- Job: keep the two halves of a transformer core pressed together. One clip goes on each end of the pair, pushed on straight from that end.
- Datum: the core's end face, at the joint between the halves.
- The pair is 19 mm high and 25 mm wide. The top and bottom edges of its end face are chamfered 1.3 mm.
- In the top and the bottom lies a ramp, 11 mm wide. It starts 1.8 mm in from the end face and sinks at 6° until 7.3 mm in, where it stops at a steep step.
- Room: 0.6 mm between core and circuit board, and 1.5 mm outside the end face, as the next transformer stands close by.
- The clip is potted later, in a unit that works outdoors from -40 to 65 °C.
- Eight go into each unit, 2.4 million a year.

Only 0.6 mm is free under the core, so the clip has to be a thin spring. I take 0.3 mm stainless spring steel 301, which leaves 0.3 mm for its bends to rise in. A progressive die stamps and bends it from strip; the 3 mm hole in the web takes the die's pilot.

It is a C, 10 mm wide to fit the ramps. Unloaded, its legs are 19 mm apart inside at their widest, the height of the core. They hook inwards at 12°, twice the slope of the ramps, so the ramps hold each tip about 0.47 mm open, for some 4 N a leg, and a pull outwards has to spread them further.

Their tips reach 6.6 mm in, 0.7 mm short of the ramp's end. Free, the tips stand 17 mm apart, while the chamfered end face is 16.4 mm high, so the chamfers open the clip as it is pushed on. The bends have a 1.8 mm inner radius, six thicknesses, which hard strip bears.

The steeper hook is there for low cores. Ferrite halves commonly vary in height by 0.1 mm or more each way, so a pair can measure 18.8 mm or less. Legs that hook at only 6° and stand 18.8 mm apart would sit loose there. A pair of 18.8 mm still holds these about 0.37 mm open, for some 3 N a leg. The bends rise about 0.1 mm off the core, which leaves 0.2 mm to the board, and 0.1 mm under that low pair.

The model, in OpenSCAD:

```openscad
// Core clip. The web stands on x = 0; the legs hook toward -x, twice as steeply as the cores' ramps, which hold them open.

$fn = 96;

CORE_H = 9.5;
CLIP_T = 0.3;
CLIP_W = 10;
CLIP_LEG = 4.5;
CLIP_R = 1.8;
CLIP_HOOK = 12;
CLIP_GRIP = 0;
CLIP_HOLE = 3;
CLIP_WEB = 2 * (CORE_H - CLIP_GRIP - CLIP_R);

function polar(r, a) = r * [cos(a), sin(a)];

module half_profile() {
    center = [-CLIP_R, CLIP_WEB / 2];
    sweep = 90 + CLIP_HOOK;
    steps = ceil($fn * sweep / 360);
    leg = polar(CLIP_LEG, 180 + CLIP_HOOK);

    polygon(concat(
        [[0, 0]],
        [for (i = [0 : steps]) center + polar(CLIP_R, sweep * i / steps)],
        [center + polar(CLIP_R, sweep) + leg,
         center + polar(CLIP_R + CLIP_T, sweep) + leg],
        [for (i = [steps : -1 : 0]) center + polar(CLIP_R + CLIP_T, sweep * i / steps)],
        [[CLIP_T, 0]]
    ));
}

difference() {
    rotate([90, 0, 0])
        linear_extrude(CLIP_W, center = true)
            union() {
                half_profile();
                mirror([0, 1]) half_profile();
            }
    rotate([0, 90, 0])
        cylinder(d = CLIP_HOLE, h = 1, center = true);
}
```
